Design the right wall of a quadcopter's camera cage, the camera's protection in crashes; 2,000 a year. Positions are (x, z) from the craft's centre at ground level, nose at -x. Its room is y 12.2 to 17.2. The camera pivots on an M2 screw at (-66, 22), with a second M2 screw 5.5 mm ahead that must stop it at 0 and 40° up; its front sweeps 15.3 mm round the pivot, as far as x -81.3 and, at 40°, z 36.9. A damper has two 2 mm lugs, 5 mm from the pivot, square to mid-travel. A cross bar takes M2 at (-52.5, 33.2). The 3 mm floor plate's top is at z 12 and its end, bevelled 0.8 mm along the top, at x -70, with M2 screws from below at x -65 and -60, y 14.1; the roof begins at x -39.2, and a mount's foot on it at x -40.1; the roof's underside is at z 34, with an M3 screw at x -33.7, y 14.5. A side panel's nose is held by M1.6 at (-54.5, 21.3), and a snap-in cover lies over the screws, seated 16 mm off centre.

Small threads and direct hits point to metal. I mill the cheek from 7075 and use the full 5 mm of thickness.

Its front comes to a point at x -84.4, 3 mm ahead of the camera. From there the edge runs up to a brow at (-77.5, 38) and down to a chin at (-77, 9), which keeps the camera's front at least 1 mm inside at every tilt. A smaller cheek, with these corners at (-76.6, 33) and (-73.7, 9) and its top sloping down to the brow from (-54.5, 38), falls short: at 40° the camera's top stands 2.3 mm above its edge (z 36.9 against 34.6 at x -69.3), and at 0° the camera stands 0.6 mm ahead of the sloping front edge, both above the point and below it. Below, a chin hooks over the floor plate's end, so a frontal blow goes into the plate and doesn't shear the M2 screws. The front edge is bevelled 2.4 mm outside and 1.2 mm inside.

The stop screw runs in a 2.2 mm arc slot whose ends are the 0 and 40° stops. Around the slot, the pivot and the bar's hole, 4.2 mm recesses sink the screw heads and leave a 1.6 mm web under them. A shallow pocket takes the cover, with two slots through the wall for its hooks, and a vee at the back takes the panel's nose. The M3 thread runs right through the 4.7 mm of metal under the roof, the M2 threads 5.8 mm up from the floor.

The part in FreeCAD (millimetres):

```python
"""Right cheek."""

import FreeCAD as App
import Part
from FreeCAD import Vector
import math

ARM_T = 6
DECK_T = 3
STANDOFF_L = 22
M2_CORE = 1.6
ARM_Z = 3
DECK_Z = ARM_Z + ARM_T
FLOOR_Z = DECK_Z + DECK_T
TOP_Z = FLOOR_Z + STANDOFF_L
CHIN_X = -70
CHEEK_IN, CHEEK_OUT = 12.2, 17.2
CHEEK_TOP = 38
CHEEK_POINT, CHEEK_BROW, CHEEK_STEP = (-84.4, 19.5), (-77.5, CHEEK_TOP), (-40.4, CHEEK_TOP)
CHEEK_CHIN = (-77, DECK_Z)  # with the brow, it keeps the camera's front at least 1 mm inside the edge at every tilt
CHEEK_TAIL, CHEEK_HEEL = (-31.8, 29.8), (-49, 13)
CHEEK_EDGE = [CHEEK_POINT, CHEEK_CHIN, (CHIN_X, DECK_Z), (CHIN_X, FLOOR_Z, 1.1), (-50.4, FLOOR_Z), CHEEK_HEEL, (-50, 25, 2), CHEEK_TAIL, (-28.8, 31.9),
              (-28.8, TOP_Z), (CHEEK_STEP[0], TOP_Z, 1.1), CHEEK_STEP, CHEEK_BROW]
CHEEK_BEVELS = [(CHEEK_STEP, CHEEK_BROW, 1), (CHEEK_BROW, CHEEK_POINT, 2.4), (CHEEK_POINT, CHEEK_CHIN, 1)]
CHEEK_INNER_BEVEL = 1.2
NOTCH_APEX, NOTCH_Y = (-63.4, 22.2), 15
INSERT_Y = 16
INSERT_EDGE = [(-78.8, 19.8, 1.2), (-72.6, 13, 1.2), (-68.5, 13, 1.2), (-67, 14, 1.2), (-51.2, 13.6, 1.05), (-65.8, 22.2, 2.2), (-42.6, 29.6, 1.2),
               (-42.6, 36, 1.2), (-54, 36, 1.2), (-72.6, 30.4, 1.2)]
CHEEK_WINDOW = [(-67.2, 30.4, 0.8), (-61, 27.2, 0.8), (-57.6, 27.2, 0.8), (-61.4, 32.8, 0.8)]
INSERT_HOOKS = [(-76.5, 20.3, -1), (-44, 31.4, 1)]  # x of the edge that each catches behind, z, and the way its barb points
HOOK_SLOT = (2, 4)
CHEEK_SCREWS_X, CHEEK_SCREW_Y, CHEEK_TAP = (-65, -60), 14.1, 5.8
EAR_X = -33.7
EAR_Y = 14.5
BAR_X, BAR_Z = -52.5, 33.2
HEAD_RECESS, HEAD_Y = 4.2, 13.8
NOSE_SCREW = (-54.5, 21.3)
PIVOT_X = -66
PIVOT_Z = 22
TILT_MOST = 40
STOP_R, STOP_W, LUG_R, LUG_D = 5.5, 2.2, 5, 2
SIDES = (-1, 1)
OUT = Vector(0, 1, 0)


def outline(corners, y):
    """A face at y through corners (x, z) or (x, z, radius)."""
    points, arcs, ends = [Vector(c[0], y, c[1]) for c in corners], [], []
    for k, (corner, here) in enumerate(zip(corners, points)):
        if len(corner) < 3:
            ends.append((here, here))
            arcs.append(None)
            continue
        back, on = (points[k - 1] - here).normalize(), (points[(k + 1) % len(points)] - here).normalize()
        half = math.acos(back.dot(on)) / 2
        reach = corner[2] / math.tan(half)
        ends.append((here + back * reach, here + on * reach))
        middle = here + (back + on).normalize() * (corner[2] / math.sin(half) - corner[2])
        arcs.append(Part.Arc(ends[-1][0], middle, ends[-1][1]).toShape())
    edges = []
    for arc, a, b in zip(arcs, ends, ends[1:] + ends[:1]):
        if arc:
            edges.append(arc)
        edges.append(Part.LineSegment(a[1], b[0]).toShape())
    return Part.Face(Part.Wire(edges))


def round_pivot(radius, tilt):
    """The point so far ahead of the camera's pivot, at that tilt."""
    return PIVOT_X - radius * math.cos(math.radians(tilt)), PIVOT_Z + radius * math.sin(math.radians(tilt))


LUGS = [round_pivot(LUG_R, TILT_MOST / 2 + j * 90) for j in SIDES]


def stop_slot(width, y):
    """The stop screw's way, from level to the greatest tilt."""
    def at(radius, tilt):
        x, z = round_pivot(radius, tilt)
        return Vector(x, y, z)

    inner, outer = STOP_R - width / 2, STOP_R + width / 2
    most = math.radians(TILT_MOST)
    low_end = at(STOP_R, 0) - Vector(0, 0, width / 2)
    high_end = at(STOP_R, TILT_MOST) + Vector(math.sin(most), 0, math.cos(most)) * (width / 2)
    arcs = [
        Part.Arc(at(outer, 0), at(outer, TILT_MOST / 2), at(outer, TILT_MOST)),
        Part.Arc(at(outer, TILT_MOST), high_end, at(inner, TILT_MOST)),
        Part.Arc(at(inner, TILT_MOST), at(inner, TILT_MOST / 2), at(inner, 0)),
        Part.Arc(at(inner, 0), low_end, at(outer, 0)),
    ]
    return Part.Face(Part.Wire([arc.toShape() for arc in arcs]))


def hook_slots(y):
    slots = []
    for x, z, way in INSERT_HOOKS:
        middle = x - way * HOOK_SLOT[0] / 2
        corners = [(middle + i * HOOK_SLOT[0] / 2, z + j * HOOK_SLOT[1] / 2, 0.8) for i, j in ((-1, -1), (1, -1), (1, 1), (-1, 1))]
        slots.append(outline(corners, y))
    return slots


def notch_outline():
    """The vee that takes the side panel's nose; it runs out behind the cheek."""
    apex = Vector(*NOTCH_APEX, 0)
    low, high = (apex + (Vector(*c, 0) - apex) * f for c, f in ((CHEEK_HEEL, 1.6), (CHEEK_TAIL, 1.25)))
    return [(*NOTCH_APEX, 1.1), (low.x, low.y), (high.x, low.y), (high.x, high.y)]


def bevel(a, b, size, y, way):
    """The cutter of a 45 degree bevel along the edge from a to b, on the face at y."""
    along = (Vector(b[0], 0, b[1]) - Vector(a[0], 0, a[1])).normalize()
    inward, start = Vector(-along.z, 0, along.x), Vector(a[0], y, a[1]) - along * 4
    corners = [start + inward * (size + 1) + Vector(0, way, 0), start - inward + Vector(0, way, 0), start - inward - Vector(0, way * (size + 1), 0)]
    return Part.Face(Part.makePolygon(corners + corners[:1])).extrude(along * (math.dist(a, b) + 8))


def side_hole(radius, x, z, y=CHEEK_IN):
    """A round hole from y to the cheek's outer face."""
    return Part.makeCylinder(radius, CHEEK_OUT - y, Vector(x, y, z), OUT)


def make_right_cheek():
    cheek = outline(CHEEK_EDGE, CHEEK_IN).extrude(OUT * (CHEEK_OUT - CHEEK_IN))
    cuts = [bevel(a, b, size, CHEEK_OUT, 1) for a, b, size in CHEEK_BEVELS]
    cuts.append(bevel(CHEEK_BROW, CHEEK_POINT, CHEEK_INNER_BEVEL, CHEEK_IN, -1))
    faces = [
        outline(notch_outline(), NOTCH_Y),
        outline(INSERT_EDGE, INSERT_Y),
        outline(CHEEK_WINDOW, CHEEK_IN),
        *hook_slots(CHEEK_IN),
        stop_slot(STOP_W, CHEEK_IN),
        stop_slot(HEAD_RECESS, HEAD_Y),
    ]
    cuts += [face.extrude(OUT * 5) for face in faces]
    for x, z in ((PIVOT_X, PIVOT_Z), (BAR_X, BAR_Z)):
        cuts += [side_hole(1.05, x, z), side_hole(HEAD_RECESS / 2, x, z, HEAD_Y)]
    cuts += [side_hole(LUG_D / 2, x, z) for x, z in LUGS]
    cuts.append(side_hole(0.8, *NOSE_SCREW))  # M1.6
    cuts.append(Part.makeCylinder(1.5, 7, Vector(EAR_X, EAR_Y, TOP_Z - 7)))  # M3
    for x in CHEEK_SCREWS_X:
        foot = Vector(x, CHEEK_SCREW_Y, FLOOR_Z)
        cuts.append(Part.makeCylinder(1, CHEEK_TAP, foot))  # M2
        cuts.append(Part.makeCylinder(M2_CORE / 2, CHEEK_TAP + 1, foot))
    for cutter in cuts:
        cheek = cheek.cut(cutter)
    return cheek.removeSplitter()


result = make_right_cheek()
Part.show(result)
```
